A low bow stands across the deck of an outdoor robot: a round aluminium tube, 20 mm in diameter, 2 mm wall, 114 mm long, with a 3 mm hole in the middle of its underside that vents it for welding. We need the piece that holds it at each end.

Take the deck's surface below the tube's end face as datum. The tube's axis runs level, 15 mm above the deck. The deck has two M4 threads, 15 mm outward from the end face and 7.5 mm to either side of the axis. Tube and end pieces become one unit before they go on the deck.

A lashing strap may pull the middle of the bow upward with 250 N, so each end takes 125 N. It lives in rain and dirt. 40 pieces a year.

The piece must turn a tube's end into a screwed foot. An angle of 3 mm 5052 does that with one cut and one bend. It needs no tooling and welds well to the aluminium tube.

The upright is 27 mm wide and ends in a half circle of 13.5 mm radius round the tube's axis. That leaves a 3.5 mm rim over the tube and at its sides for the weld. Underneath, the bend's outer radius of 6 mm begins 1 mm above the tube's lowest point. The gap there is under 0.1 mm, and the weld fills it. The foot points outward, away from the tube, so a key reaches both screws from above.

The foot is 26 mm long, with two 4.5 mm holes. Taken as a free cantilever, 125 N × 15 mm bends it through the holes, where 18 mm of width is left: 1875 / 27 mm³ = 69 MPa. That is acceptable even where the weld has softened the sheet. The inner bend radius equals the thickness, and the foot's free corners are rounded to 3 mm.

The model, in CadQuery:

```python
"""Low bracket."""

import cadquery as cq

SIDES = (-1, 1)
CLEAR = {3: 3.4, 4: 4.5, 5: 5.5, 6: 6.6, 8: 9}


def corners(a, b, x=0, y=0):
    """The four points a and b to either side of (x, y)."""
    return [(x + i * a, y + j * b) for i in SIDES for j in SIDES]


BOW_HALF = 57
BOW_W = 27
BOW_T = 3
BOW_FOOT = 26
BOW_SCREWS, BOW_HIGH = corners(72, 7.5), {"rear": 15, "front": 37}

end = "rear"

high = BOW_HIGH[end]
part = (
    cq.Workplane("XZ")
    .moveTo(0, high)
    .lineTo(0, 2 * BOW_T)
    .tangentArcPoint((2 * BOW_T, 0), relative=False)
    .lineTo(BOW_FOOT, 0)
    .lineTo(BOW_FOOT, BOW_T)
    .lineTo(2 * BOW_T, BOW_T)
    .tangentArcPoint((BOW_T, 2 * BOW_T), relative=False)
    .lineTo(BOW_T, high)
    .close()
    .extrude(BOW_W / 2, both=True)
    .edges("|Z and >X")
    .fillet(3)
)
part = part.union(
    cq.Workplane("YZ")
    .moveTo(-BOW_W / 2, high)
    .threePointArc((0, high + BOW_W / 2), (BOW_W / 2, high))
    .close()
    .extrude(BOW_T)
)
part = part.cut(
    cq.Workplane("XY")
    .pushPoints([(x - BOW_HALF, y) for x, y in BOW_SCREWS if x > 0])
    .circle(CLEAR[4] / 2)
    .extrude(BOW_T)
)

result = part
```
